Cover for the right wheel well of a robot vacuum; it also holds down the swinging wheel arm. Datum: floor under the robot's centre; x right, y forward, z up.

- Well: x 102 to 137, y -41.5 to 62, rim at z 35. Screw bosses (2.9 mm) at (96.3, 29.5), (144, -28), (144, 37).
- Arm pivot at y 47.4, z 35: journals 28.4 mm at the inner wall, 8 at the outer; lower bearing halves are in the well.
- Wheel: radius 35, axle y -5, z 35, x 103 to 121. Arm end: radius 19.6 about the axle; stop it there.
- Arm's fin: x 111 to 128, 3.6 thick, leans 14° forward, reaches 26 from the pivot; stop it after 28°.
- Arm's horn, beside the fin: x 128 to 131, same lean, tapers from 10 wide to 6.4, reaches 32 from the pivot; carries the spring.
- Spring: bears on the arm at (129.5, 53.4, 63.1), 85 mm to its anchor behind, 8.8 N.
- Lever switch, holes 6.5 apart, at (109.5, 33).
- Glass above at z 73, on a deck 2 mm thick that is open over the wheel: x 99 to 124.5, y -21 to 11.

100,000 a year.

One ABS moulding closes the well, completes both bearings and gives the arm its stops. It is a box with 1.8 mm walls, held by three lugs. Half-round saddles of 28.5 and 8.2 mm in its lower edge close over the journals, so the arm is simply laid in.

Its ceiling lies at z 54.6, exactly where the arm's end should stop. The wheel stands higher, so an arch rises over it with 0.7 mm of room at the top; its outside passes through the deck's opening and reaches z 72.3, just under the glass.

The fin passes through a slot whose rear edge, at y 40.2, stops it after 28°. Beside the fin the slot runs 4 mm further back, to clear the horn. A peg and a screw boss hold the switch beside the slot. At the rear a post 11 mm long and 2.6 wide has a notch into which the spring's hook drops. The spring bends it by 8.8 × 6.7 = 59 N mm, about 1 MPa.

CAD program (FreeCAD, mm):

```python
"""Right wheel housing. Closes the well and the arm's saddles; carries the spring's anchor and the drop switch."""

import math
import FreeCAD as App
import Part
from FreeCAD import Vector

WALL = 2
THIN_WALL = 1.5
DRAFT = 0.6
CORNER_R, THIN_CORNER_R = 1, 0.8  # inside corners between walls
CLEAR_D = 3.2
GRIP = 2.9
TOP_Z = 76
SWITCH_PINS = 6.5
SWITCH_PEG_D = 1.95
SWITCH_PILOT_D = 1.55
SWITCH_BOSS = (4.6, 6.9)
TRACK = 224
WHEEL_R = 35
WHEEL_W = 18
ARM_X, DROP = TRACK / 2 + WHEEL_W / 2 + 1, 28  # inner face of the gear arm; its swing
WHEEL_STAGES = ((0.5, 12, 44), (0.6, 12, 48), (0.6, 14, 54))  # module, pinion, wheel: 56.6 to 1
ARM_L, AXLE_Y = sum(m * (a + b) / 2 for m, a, b in WHEEL_STAGES), -5  # the axle lies behind the middle, so that a full bin leaves weight on the castor
PIVOT_Y = AXLE_Y + ARM_L
ARM_R = (14.4, 19.6)
ARM_SPLIT = 9
CASE_WALL = 1.8
SLEEVE_D = 28.4
TRUNNION_D = 8
HORN_R = 29
HORN_LEAN = 14
HORN_Z = (6, ARM_SPLIT)
FIN_T = 3.6
WHEEL_SPRING = (7, 0.7, 80)  # outside, wire, fitted length; its hooks bear 85 apart, with 5 N at a wheel that carries 10
WELL = (102, 137, AXLE_Y - 36.5, AXLE_Y + 67)  # wheel well: x from and to, y from and to
HOUSING_SCREWS, HOUSING_Z = [(96.3, 29.5), (144, -28), (144, 37)], WHEEL_R + ARM_R[1]
DROP_SWITCH = (109.5, AXLE_Y + 38, HOUSING_Z + CASE_WALL)
FAR = 400
DOWN = Vector(0, 0, -1)


def polar(radius, angle, centre=(0, 0)):
    return centre[0] + radius * math.cos(math.radians(angle)), centre[1] + radius * math.sin(math.radians(angle))


def oblong(x0, x1, y0, y1, radius, z):
    """A rectangular wire at the level z, with rounded corners if it has a radius."""
    if not radius:
        return Part.makePolygon([Vector(x0, y0, z), Vector(x1, y0, z), Vector(x1, y1, z), Vector(x0, y1, z), Vector(x0, y0, z)])
    r, up = radius, Vector(0, 0, 1)
    return Part.Wire([
        Part.makeLine(Vector(x0 + r, y0, z), Vector(x1 - r, y0, z)),
        Part.makeCircle(r, Vector(x1 - r, y0 + r, z), up, 270, 360),
        Part.makeLine(Vector(x1, y0 + r, z), Vector(x1, y1 - r, z)),
        Part.makeCircle(r, Vector(x1 - r, y1 - r, z), up, 0, 90),
        Part.makeLine(Vector(x1 - r, y1, z), Vector(x0 + r, y1, z)),
        Part.makeCircle(r, Vector(x0 + r, y1 - r, z), up, 90, 180),
        Part.makeLine(Vector(x0, y1 - r, z), Vector(x0, y0 + r, z)),
        Part.makeCircle(r, Vector(x0 + r, y0 + r, z), up, 180, 270),
    ])


def drawn(plan, root, tip):
    """The solid of a plan (x from and to, y from and to, corner radius) between two levels, its sides leaning in toward the tip."""
    x0, x1, y0, y1, radius = plan
    lean = abs(tip - root) * math.tan(math.radians(DRAFT))
    foot = oblong(x0, x1, y0, y1, radius, root)
    head = oblong(x0 + lean, x1 - lean, y0 + lean, y1 - lean, radius - lean if radius else 0, tip)
    return Part.makeLoft([foot, head], True, True)


def lying(diameter, y, z, x0, x1):
    """A cylinder along x."""
    side = App.Placement(Vector(0, 0, 0), App.Rotation(Vector(1, 1, 1), 120))  # x, y, z become y, z, x
    return Part.makeCylinder(diameter / 2, x1 - x0, Vector(y, z, x0)).transformed(side.toMatrix())


def level_edges(shape, z):
    return [e for e in shape.Edges if abs(e.CenterOfMass.z - z) < 0.001 and all(abs(v.Z - z) < 0.001 for v in e.Vertexes)]


def rooted(solid, z, radius):
    """A wall or boss that starts at the level z, with a fillet all round its root."""
    slab = Part.makeBox(2 * FAR, 2 * FAR, 1, Vector(-FAR, -FAR, z - 1))
    standing = slab.fuse(solid).removeSplitter().Solids[0]
    root = [e for e in level_edges(standing, z) if e.Length < 2 * FAR - 1]
    return standing.makeFillet(radius, root).cut(slab)


def hollow(plan, mouth, floor, radius=CORNER_R):
    """The room of a pocket, with a fillet all round its floor."""
    room = drawn(plan, mouth, floor)
    return room.makeFillet(radius, level_edges(room, floor))


def well_plan(outset=0):
    return WELL[0] - outset, WELL[1] + outset, WELL[2] - outset, WELL[3] + outset, 3 + outset


def switch_holes(at, turn=0):
    return [polar(side * SWITCH_PINS / 2, turn, at) for side in (-1, 1)]


HORN_AT = polar(HORN_R, 90 - HORN_LEAN, (PIVOT_Y, WHEEL_R))  # y and z of the spring's eye
HORN_X, HORN_EDGE = ARM_X + sum(HORN_Z) / 2, 3.2
ANCHOR_Y = HORN_AT[0] - HORN_EDGE - WHEEL_SPRING[2]


def wheel_arch(outset=0):
    x0, x1 = WELL[0] - outset, ARM_X - 0.2 + outset
    drum = lying(2 * (WHEEL_R + 0.9 + outset), AXLE_Y, WHEEL_R - 0.2, 90, 130)
    arch = drum.common(drawn((x0 - 0.2, x1 + 0.4, -FAR, FAR, 0), WHEEL_R, TOP_Z)).Solids[0]
    rims = [e for e in arch.Edges if e.CenterOfMass.z > WHEEL_R + 1]
    return arch.makeFillet(THIN_CORNER_R + outset, rims)


FIN_STOP_Y = PIVOT_Y - (HOUSING_Z + CASE_WALL - WHEEL_R) * math.tan(math.radians(DROP - HORN_LEAN)) - FIN_T / 2 / math.cos(math.radians(DROP - HORN_LEAN))
FIN_SLOT = (ARM_X - 12, ARM_X + ARM_SPLIT + 3, FIN_STOP_Y, WELL[3] - 3)


def saddles():
    """The bearings of the arm's sleeve and trunnion, half in the chassis and half in the housing."""
    return [
        lying(SLEEVE_D + 0.1, PIVOT_Y, WHEEL_R, WELL[0] - 3, WELL[0] + 4),
        lying(TRUNNION_D + 0.2, PIVOT_Y, WHEEL_R, WELL[1] - 1, WELL[1] + 3),
    ]


deck, (peg, screw) = HOUSING_Z + CASE_WALL, switch_holes(DROP_SWITCH)

housing = drawn(well_plan(CASE_WALL + 0.2), WHEEL_R, deck)
arch = wheel_arch(THIN_WALL + 0.1)
crown = arch.common(Part.makeBox(2 * FAR, 2 * FAR, FAR, Vector(-FAR, -FAR, deck)))
crown = rooted(crown, deck, CORNER_R).common(drawn(well_plan(CASE_WALL + 0.2), WHEEL_R, TOP_Z))
housing = housing.fuse([arch, crown]).removeSplitter()
for x, y in HOUSING_SCREWS:
    lug = (x - 3, x + 7, y - 3, y + 3, 2.5) if x < ARM_X else (x - 7, x + 3.5, y - 3.5, y + 3.5, 3)
    housing = housing.fuse(drawn(lug, WHEEL_R, WHEEL_R + WALL)).removeSplitter()
housing = housing.cut(hollow(well_plan(0.2), WHEEL_R, HOUSING_Z)).removeSplitter()
housing = housing.cut(wheel_arch()).removeSplitter()
for x, y in HOUSING_SCREWS:
    housing = housing.cut(Part.makeCylinder(CLEAR_D / 2, WALL, Vector(x, y, WHEEL_R)))
for saddle in saddles():
    housing = housing.cut(saddle)
for x0, x1, y0, y1 in (FIN_SLOT, (ARM_X + HORN_Z[0] - 1, FIN_SLOT[1], FIN_STOP_Y - 4, FIN_SLOT[3])):
    housing = housing.cut(Part.makeBox(x1 - x0, y1 - y0, CASE_WALL, Vector(x0, y0, HOUSING_Z)))
housing = housing.removeSplitter()

housing = housing.fuse(Part.makeCylinder(SWITCH_PEG_D / 2, GRIP, Vector(*peg, deck)))
boss_h = HOUSING_Z - (deck - SWITCH_BOSS[1])
boss_r = SWITCH_BOSS[0] / 2
housing = housing.fuse(Part.makeCone(boss_r, boss_r - boss_h * math.tan(math.radians(DRAFT)), boss_h, Vector(*screw, HOUSING_Z), DOWN)).removeSplitter()
# hole for a thread-forming screw, with a lead-in
pilot_r = SWITCH_PILOT_D / 2
housing = housing.cut(Part.makeCone(pilot_r, pilot_r - SWITCH_BOSS[1] * math.tan(math.radians(DRAFT)), SWITCH_BOSS[1], Vector(*screw, deck), DOWN))
lead_r = (SWITCH_PILOT_D + 0.8) / 2
housing = housing.cut(Part.makeCone(lead_r, lead_r - 0.5 * math.tan(math.radians(40)), 0.5, Vector(*screw, deck), DOWN))

# anchor: the spring's hook drops into the slot
anchor = drawn((HORN_X - 1.3, HORN_X + 1.3, ANCHOR_Y - 11, ANCHOR_Y + 0.08, 0), deck, HORN_AT[1] + 4.5)
housing = housing.fuse(rooted(anchor, deck, CORNER_R)).removeSplitter()
slot = drawn((HORN_X - 3, HORN_X + 3, ANCHOR_Y - 4.9, ANCHOR_Y - 3.1, 0), HORN_AT[1] + 4.5, HORN_AT[1] - 0.6)
housing = housing.cut(slot)

result = housing.removeSplitter()
Part.show(result)
```
